Between a robot's neck and its nodding screen sits a ball-shaped joint cover in two halves; this is the left half. The datum is the tilt axis at the robot's mid-plane. The neck's oval end, 70 mm wide and 56 deep, comes up from below and behind at 26 degrees from vertical and stops 41 mm from the datum. Forward, an arm 12 mm thick and 14 high swings from 10 degrees below level to 30 above, with a cable loop on its right. A collar on the head passes 60 mm from the datum and hides all within 50 degrees of the arm. The bracket's face lies 20.2 mm to the left, with M3 threads at radius 31, 60 degrees above the rearward line and opposite. Gears reach 35.2 mm, the shaft 39. A snap-on cap, 74 mm across, needs a 42 mm eye with an edge 5.5 mm deep. It traps a trim ring, 84 mm across, which lies on the cover's side and has its moulding gate under its front edge. Yearly: 1,500.

The head's collar has to glide round it at every tilt, so the outside is a ball of 58 mm radius, about 2 mm clear of the collar. It is moulded in white ABS, 2.5 mm thick.

The side is cut flat at 38.5 mm. Its inside is then at 36 mm, just clear of the gears. The shaft's end reaches into the 42 mm eye, whose collar gives the cap's hooks their 5.5 mm edge.

Both openings run out at the mid-plane, so the mould needs no slide for them. The neck's opening leaves 0.7 mm at the neck's side. The arm's slot spans 60 degrees, 10 more than the travel at each end, which clears the arm by about 2.3 mm; it is 17 mm wide in this half, to mirror the right half, where the cables pass. More angle would show beyond the head's collar.

Two screw wells stand on the bracket. They open in the flat at radius 31, so the cap covers the screws.

CAD program (CadQuery, mm):

```python
"""Left knuckle shell. The origin is the tilt axis at the robot's mid-plane; x runs to the robot's rear, y up and z to its left, and UP and DOWN below run along z."""

import math
import cadquery as cq

THIN_WALL = 2.5
SEAM = 0.5
DRAFT = 1
CLEAR = {2.5: 2.9, 3: 3.4, 4: 4.5, 5: 5.5, 6: 6.6}  # ISO 273 medium
WELL_D, WELL_WALL = 6.6, 2  # screw wells
SPINE = 30
BALL_R = 58
NECK_LEAN = 26
NECK_END = 40
NECK_HOLE = (28.9, 35.7)
NECK_HOLE_BACK = 0.3
KNUCKLE_FLOOR = 38.5
KNUCKLE_RING_D = 84
KNUCKLE_EYE = 42
KNUCKLE_SCREW_R = 31
KNUCKLE_SCREWS = (60, 240)
EYE_DEPTH = 5.5
EYE_WALL = 1.5
ARM_SLOT = (17, 30)  # half width, half angle
GATE_POCKET, GATE_POCKET_X = (4, 7, 0.6), 1.5 - KNUCKLE_RING_D / 2  # under the front of the ring, for its gate
CHEEK_T = 5
FORK = SPINE + 0.4  # inside width of the bracket, which straddles a 30 mm square tube, 30.25 at most
CHEEK_OUT = FORK / 2 + CHEEK_T
TILT_FORWARD, TILT_BACK = 10, 30  # from upright


def polar(r, angle):
    return (r * math.cos(math.radians(angle)), r * math.sin(math.radians(angle)))


def slope(angle):
    return math.tan(math.radians(angle))


UP = (0, 0, 1)
DOWN = (0, 0, -1)


def taper(at, way, d, length, draft=0.5):
    """A drafted round that starts at the point at diameter d and widens that way."""
    return cq.Solid.makeCone(d / 2, d / 2 + length * slope(draft), length, cq.Vector(*at), cq.Vector(*way))


SHELL_SCREWS = [polar(KNUCKLE_SCREW_R, angle) for angle in KNUCKLE_SCREWS]


def ball_half(depth, bottom):
    """Half of the knuckle's flat-sided ball, so deep under its skin."""
    r, top = BALL_R - depth, KNUCKLE_FLOOR - depth
    low, high = (math.degrees(math.asin(z / r)) for z in (bottom, top))
    return (
        cq.Workplane("XZ")
        .moveTo(0, bottom)
        .lineTo(*polar(r, low))
        .threePointArc(polar(r, (low + high) / 2), polar(r, high))
        .lineTo(0, top)
        .close()
        .revolve(360, (0, 0), (0, 1))
    )


middle = 180 - (TILT_BACK - TILT_FORWARD) / 2

neck_hole = (
    cq.Workplane(cq.Plane(origin=(0, 0, 0), xDir=(*polar(1, NECK_LEAN), 0), normal=(*polar(1, NECK_LEAN - 90), 0)))
    .workplane(offset=NECK_END)
    .center(NECK_HOLE_BACK, 0)
    .ellipse(*NECK_HOLE)
    .extrude(BALL_R)
)

# way out for the head arm
arm_slot = (
    cq.Workplane("XY")
    .polyline([(0, 0), polar(2 * BALL_R, middle - ARM_SLOT[1]), polar(2 * BALL_R, middle + ARM_SLOT[1])])
    .close()
    .extrude(ARM_SLOT[0], taper=3)
)

gate_pocket = cq.Workplane("XY", origin=(GATE_POCKET_X, 0, KNUCKLE_FLOOR - GATE_POCKET[2])).box(
    *GATE_POCKET, centered=(True, True, False)
)

shell = (
    ball_half(0, SEAM / 2)
    .cut(ball_half(THIN_WALL, 0))
    .union(taper((0, 0, KNUCKLE_FLOOR - EYE_DEPTH), UP, KNUCKLE_EYE + 2 * EYE_WALL, EYE_DEPTH - 1, DRAFT))
    .cut(taper((0, 0, KNUCKLE_FLOOR), DOWN, KNUCKLE_EYE, EYE_DEPTH + 1))
    .cut(neck_hole)
    .cut(arm_slot)
    .cut(gate_pocket)
)

for x, y in SHELL_SCREWS:
    shell = (
        shell.union(taper((x, y, CHEEK_OUT), UP, WELL_D + 2 * WELL_WALL - 1, KNUCKLE_FLOOR - CHEEK_OUT - 1, DRAFT))
        .cut(taper((x, y, CHEEK_OUT + WELL_WALL), UP, WELL_D, BALL_R, DRAFT))
        .cut(taper((x, y, CHEEK_OUT), UP, CLEAR[3], WELL_WALL))
    )

result = shell
```
